- Closes the back of a vacuum oven's cabinet and comes off for service of heater terminals and pipe joints.
- Datum: middle of the cabinet's opening, on its rear plane; x across, z up.
- Opening: 446 mm wide, between side lips that reach x ±240. M4 nuts sit in these at x ±231, z 0 and ±170. Their screws also earth the cover: a serrated washer under each head cuts through the powder coat.
- Above z 208 the head's rear wall lies in the same plane, and below z -208 the base's. Both joints must be covered. Switches and screws on the head begin at z 237.
- Live terminals end 31 mm inside the rear plane; a 12 mm test finger must not get in.
- Warm air has to leave, and the outside stays below 65 °C.
- The cover may stand out up to 80 mm.
- It carries nothing but itself. The whole oven should stay light enough for two people.
- 2,000 a year.

Since the cover carries only itself, 0.6 mm DC01 is enough. It weighs about 1.1 kg; 1 mm sheet would add 0.75 kg. It is laser cut, bent and powder coated.

Such thin sheet needs its shape for stiffness. I raise the middle by 20 mm and turn a 16 mm brim outward on all four sides. Screws hold only the side brims, so wall and brim together keep the long upper and lower edges straight.

The raised part is 444 x 410 mm. Its upper and lower brims run from 205 to 221 mm off the middle, so they reach over the joints at 208 and end below the head's fittings. Both run on past their walls to x ±238, level with the side brims' edges; if they stopped with the walls at x ±221, the last 19 mm of each joint would lie bare at both sides. Only the last 2 mm do, where the cabinet's edges are rounded. The blank has room for the longer brims. Over the side brims it measures 476 mm, 2 mm inside the cabinet on each side.

Two rows of 13 upright slots lie 220 mm apart in height: cool air enters below and warm air leaves above. At 4 mm wide they stop the test finger.

CAD program (CadQuery, mm):

```python
"""Rear cover. A raised, vented pan over the heater terminals. Origin: middle of its outer face; x across, y up, z in toward the cabinet, whose rear plane is at z = 20"""

import cadquery as cq

WIDTH = 480
SIDE = WIDTH / 2
FOOT_H = 25
BASE_H = 30
SHELL_H = 416
SHELL_Z = FOOT_H + BASE_H
CORNER_GAP = 0.15
M4_CLEAR = 4.5
COVER_W, COVER_H, COVER_D, COVER_BRIM, COVER_T = 444, 410, 20, 16, 0.6
SHELL_MID = SHELL_Z + SHELL_H / 2
SLOT_L = 23
SLOT_W = 4
FLOOR_SLOTS = 13
FLOOR_SLOT_PITCH = 22
COVER_SCREWS = [(s * (SIDE - 9), SHELL_MID + k * 170) for s in (-1, 1) for k in (-1, 0, 1)]  # x, height above the bench


def channel(plane, width, run, height, t, lip):
    """A U on z = 0, by its outside sizes. Its lips turn outward."""
    half = (
        cq.Workplane(plane)
        .lineTo(width / 2 - 2 * t, 0)
        .tangentArcPoint((2 * t, 2 * t))
        .lineTo(width / 2, height - 2 * t)
        .tangentArcPoint((t, t))
        .lineTo(width / 2 + lip, height - t)
        .lineTo(width / 2 + lip, height)
        .lineTo(width / 2 + t, height)
        .tangentArcPoint((-2 * t, -2 * t))
        .lineTo(width / 2 - t, 2 * t)
        .tangentArcPoint((-t, -t))
        .lineTo(0, t)
        .close()
        .extrude(run / 2 - 2 * t, both=True)
    )
    # the flat of each wall runs on into the corners
    flat = (
        cq.Workplane(plane)
        .center((width - t) / 2, height / 2)
        .rect(t, height - 4 * t)
        .extrude(run / 2 - t - CORNER_GAP, both=True)
    )
    half = half.union(flat)
    return half.union(half.rotate((0, 0, 0), (0, 0, 1), 180))


def tray(length, width, height, t, lip):
    """A pan on z = 0. End walls stand at +-x, side walls at +-y; they meet at the corners, which are not welded"""
    ends = channel("XZ", length, width, height, t, lip)
    sides = channel("YZ", width, length, height, t, lip)
    return ends.union(sides)


screw_holes = (
    cq.Workplane("XY", origin=(0, 0, COVER_D))
    .pushPoints([(x, z - SHELL_MID) for x, z in COVER_SCREWS])
    .circle(M4_CLEAR / 2)
    .extrude(COVER_T, both=True)
)
floor_slots = (
    cq.Workplane("XY")
    .rarray(FLOOR_SLOT_PITCH, 220, FLOOR_SLOTS, 2)
    .slot2D(SLOT_L, SLOT_W, 90)
    .extrude(COVER_T)
)

# the flats of the upper and lower brims run on to the side brims' edges, over the ends of the cabinet's joints
long_brims = (
    cq.Workplane("XY", origin=(0, 0, COVER_D - COVER_T))
    .rarray(1, COVER_H + COVER_BRIM + COVER_T, 1, 2)
    .rect(COVER_W + 2 * COVER_BRIM, COVER_BRIM - COVER_T)
    .extrude(COVER_T)
)

cover = tray(COVER_W, COVER_H, COVER_D, COVER_T, COVER_BRIM).union(long_brims).cut(screw_holes).cut(floor_slots)

result = cover
```
